- Ceiling lining of a double-walled safety cabinet; it keeps the heat of the outer top away from the cans.
- Heights are from the cabinet's underside, depths from its front face, widths from its centre.
- Outer top: underside at 1,649 mm. At least 38 mm of air is required below it.
- Side linings: faces at ±504 mm, up to 1,620 mm high.
- In front: the rear face of the door stop, at a depth of 43 mm, from 1,607 to 1,620 mm high.
- Behind: the rear lining's face at a depth of 418.8 mm, up to 1,620 mm high.
- It is welded to all four and carries only its own weight. The space below should stay as high as possible.
- Yearly need: 3,000.

The air space sets the height. With the underside at 1,609 mm and 1 mm of sheet, 39 mm of air is left below the outer top, one more than required.

The piece is a shallow tray, 1,008 x 375.8 mm, with its four walls folded up. Folded down, they would take headroom and catch the cans. At 11 mm overall they end level with the neighbours at 1,620 mm and give a weld lap on every side. The walls meet corner to corner without overlapping, so the tray folds from one flat blank.

It carries nothing, so 1 mm DC01 is enough. It is laser-cut, folded and powder coated once welded in.

The model, in CadQuery:

```python
"""Inner roof, the right way up, with +y to the rear.

The origin is the middle of its underside: 1,609 mm high in the cabinet, 230.9 mm deep and on its centre.
"""

import cadquery as cq

WIDTH, DEPTH, HEIGHT = 1090, 460, 1650
JAMB = 42
SHEET = 1
HEAVY = 1.2
AIR = 39  # between the skins, so that 38 is left low at the cabinet's back, where two linings lap
LIP = 12
DOOR_T = AIR + 2 * SHEET
Y_STOP = DOOR_T + 1  # the stops stand back, so that a door can't bind at its hinge
X_OPEN = WIDTH / 2 - JAMB
X_IN, Y_IN = X_OPEN + SHEET, DEPTH - HEAVY - AIR - SHEET
Z_ROOF = HEIGHT - DOOR_T
Z_LINING = Z_ROOF + LIP - SHEET


def folded(plane, half, depth, reach, t=SHEET):
    """Sheet folded square into a channel, reaching equally to both sides of the plane, with an inside radius of one thickness."""
    return (
        cq.Workplane(plane)
        .moveTo(-half, depth)
        .lineTo(-half, 2 * t)
        .tangentArcPoint((2 * t - half, 0), relative=False)
        .lineTo(half - 2 * t, 0)
        .tangentArcPoint((half, 2 * t), relative=False)
        .lineTo(half, depth)
        .lineTo(half - t, depth)
        .lineTo(half - t, 2 * t)
        .tangentArcPoint((half - 2 * t, t), relative=False)
        .lineTo(2 * t - half, t)
        .tangentArcPoint((t - half, 2 * t), relative=False)
        .lineTo(t - half, depth)
        .close()
        .extrude(reach, both=True)
    )


width = 2 * X_IN
length = Y_IN - Y_STOP - SHEET
depth = Z_LINING - Z_ROOF
t = SHEET

x, y, seam = width / 2, length / 2, t + 0.2
pan = folded("XZ", x, depth, y - 2 * t, t).union(folded("YZ", y, depth, x - 2 * t, t))

# the flanges run on past the bends, up to the corner seams
flanges = cq.Workplane("XY").workplane(offset=2 * t)
for s in (-1, 1):
    pan = pan.union(
        flanges.center(s * (x - t / 2), 0).box(
            t, 2 * (y - seam), depth - 2 * t, centered=(True, True, False)
        )
    )
    pan = pan.union(
        flanges.center(0, s * (y - t / 2)).box(
            2 * (x - seam), t, depth - 2 * t, centered=(True, True, False)
        )
    )

result = pan
```
